- Carries a satellite receiver and its cover on top of a drone's arm, and leads the receiver's wires into the arm.
- Datum: the arm's axis, and the receiver's upright axis across it.
- Arm: tube 20 mm wide and 24 mm high with 2 mm corners. Its top has an 11 mm hole, 43 mm inboard of the receiver.
- Receiver: 18 g, flat base 29 mm across, 15 mm above the arm's axis.
- Cover: its rim is a teardrop with a 20 mm radius round the receiver's axis, and a 7 mm radius round a point 86 mm inboard. Two 2.2 mm screws hold it from below, 27 mm inboard and 12.8 mm to each side.
- Rain may creep under the cover but must not enter the arm. The arm vibrates.
- 200 a year.

A flat plate has to sit on a narrow tube, find its place and keep water out of a hole. Sintered PA12 gives all of this in one piece without a mould.

The 1.5 mm plate follows the cover's outline. A rib 10 mm wide and 100 mm long joins it to the tube's flat top and gives the adhesive its area. Round the hole the rib widens to a seat 22 mm long that spans the tube. The adhesive must close a full ring there, or rain on the tube creeps in past the pipe. Two cheeks, 1.25 mm thick, reach 6 mm down the tube's sides with 0.25 mm of gap, so the plate cannot be bonded askew.

A short pipe, 10.5 mm outside, drops into the tube's hole. It places the saddle lengthwise and covers the cut edge, which would chafe the wires. It also stands 2 mm above the plate, so water lying under the cover does not run in. The screw heads pass beside the tube, where a driver reaches them.

CAD program (build123d, mm):

```python
"""Dome saddle. The origin lies on the receiver's axis at the plate's top, 15 mm above the arm's axis; x points outboard."""

from build123d import *

PRINT_GAP = 0.25
CLEAR = {2: 2.4, 2.2: 2.5, 2.5: 2.9, 3: 3.4}
TUBE_W = 20
TUBE_H = 24
SADDLE_TOP = 15
DOME_ROWS = ((0, 20, -86, 7), (18, 18, -58, 7), (36, 16, -33, 7), (54, 14, -12, 7))  # height, nose radius, tail's middle and radius
DOME_SCREWS = ((-27, 12.8), (-27, -12.8))
DOME_HOLE_X, DOME_HOLE_D = -43, 11
CUT = Mode.SUBTRACT
MIDDLE = ((0, 0),)


def rod(d, start, end, at=MIDDLE, plane=Plane.XY, mode=Mode.ADD):
    """Round bosses or holes along a plane's normal."""
    with BuildSketch(plane.offset(start)) as sketch, Locations(*at):
        Circle(d / 2)
    extrude(sketch.sketch, end - start, mode=mode)


def oblong(w, h, r=0, plane=Plane.XY, at=MIDDLE):
    with BuildSketch(plane) as sketch, Locations(*at):
        RectangleRounded(w, h, r) if r else Rectangle(w, h)
    return sketch.sketch


def pad(w, h, start, end, r=0, at=MIDDLE, plane=Plane.XY, mode=Mode.ADD):
    """Rectangular pads or pockets along a plane's normal."""
    extrude(oblong(w, h, r, plane.offset(start), at), end - start, mode=mode)


def teardrop(z, nose, tail_x, tail, inset=0):
    nose, tail = nose - inset, tail - inset
    lean = (nose - tail) / tail_x
    wide = (1 - lean ** 2) ** 0.5
    a, b = (nose * lean, nose * wide), (tail_x + tail * lean, tail * wide)
    with BuildSketch(Plane.XY.offset(z)) as sketch:
        with BuildLine():
            ThreePointArc((a[0], -a[1]), (nose, 0), a)
            Line(a, b)
            ThreePointArc(b, (tail_x - tail, 0), (b[0], -b[1]))
            Line((b[0], -b[1]), (a[0], -a[1]))
        make_face()
    return sketch.sketch


under, hole = TUBE_H / 2 - SADDLE_TOP, [(DOME_HOLE_X, 0)]
with BuildPart() as saddle:
    extrude(teardrop(*DOME_ROWS[0]), 1.5, dir=(0, 0, -1))
    pad(100, 10, under, -1.5, 3, [(-38, 0)])
    pad(22, TUBE_W + 3, under - 6, -1.5, 1, hole)
    pad(30, TUBE_W + 2 * PRINT_GAP, under - 6, under, at=hole, mode=CUT)
    rod(DOME_HOLE_D - 2 * PRINT_GAP, under - 1.5, 2, hole)  # lines the hole, and stands above any water under the dome
    rod(DOME_HOLE_D - 2.4, under - 1.5, 2, hole, mode=CUT)
    rod(CLEAR[2.2], under, 0, DOME_SCREWS, mode=CUT)

result = saddle.part
```
